The bridge of a grinding machine, about 1 t with its work, is pushed by hand along two rails on a cast base. Each rail's outer end needs a stop.
- One design serves both rails: 60 a year, in coolant mist.
- Datum, seen from outside: the rail's end face, its middle line and the base's top. The base runs on 22 mm beyond the rail. Its top reaches 89 left and 53 right of the line on one rail, 102 and 78 on the other.
- The rail is 49 wide at its foot and 22 high. Its end has an M8 thread, 17 deep and 10 up.
- The bridge must stop with its face level with the rail's end. That face is solid up to 31 above the base. On the first rail its right corner is rounded away from 21 outward.
- On the first rail a T-slot 55 left of the line opens at this end. Bolts must still go in there.

The stop has to catch the bridge beside the rail, on two ends that differ, and come off again for the T-bolts.

It is a plain block milled from C45 flat bar, 22 deep, so it fills the base from the rail's end to its edge. It reaches 84 left and 53 right of the middle line, which fits the shorter land of the two, so one part does for both. The long left arm matters on the first rail: there the bridge's right corner is rounded off, and most of the contact lies to the left. At 28 high it stays within the 31 of solid face.

The bridge pushes the block off the rail's end, so a single M8 screw holds it in tension, with some prying where the contact lies to one side. Its hole sits 10 up, and a counterbore 15 across and 6 deep leaves 16 of steel under the head. Taking out that screw frees the slot. The block is blackened against the mist.

The model, in FreeCAD:

```python
"""Rail stop.

x = 0 is the rail's middle line and z = 0 the base's top; y runs inward from the base's edge, so the rail's end face lies at y = 22.
"""

import FreeCAD as App
import Part
from FreeCAD import Vector

Y = Vector(0, 1, 0)
BRACKET_END = -325
RAIL_Y = (-303, 320)
CLEARANCE = {4: 4.5, 5: 5.5, 6: 6.6, 8: 9, 10: 11, 12: 13.5, 16: 17.5}
CAP_HEAD = {4: (7, 3), 5: (8.5, 4), 6: (10, 5), 8: (13, 6), 10: (16, 8), 12: (18, 10), 16: (24, 14)}  # diameter, key


def block(x, y, z):
    return Part.makeBox(x[1] - x[0], y[1] - y[0], z[1] - z[0], Vector(x[0], y[0], z[0]))


def clearance_hole(at, way, d, grip, sunk=0):
    hole = Part.makeCylinder(CLEARANCE[d] / 2, grip, at, -way)
    if sunk:
        hole = hole.fuse(Part.makeCylinder(round(CAP_HEAD[d][0] + 1.6) / 2, sunk, at, way))
    return hole


stop = block((-84, 53), (0, RAIL_Y[0] - BRACKET_END), (0, 28))
top = [e for e in stop.Edges if abs(e.CenterOfMass.z - 28) < 1e-4]
stop = stop.makeChamfer(1, top)
stop = stop.cut(clearance_hole(Vector(0, 6, 10), -Y, 8, 16, 6))

result = stop.removeSplitter()
Part.show(result)
```
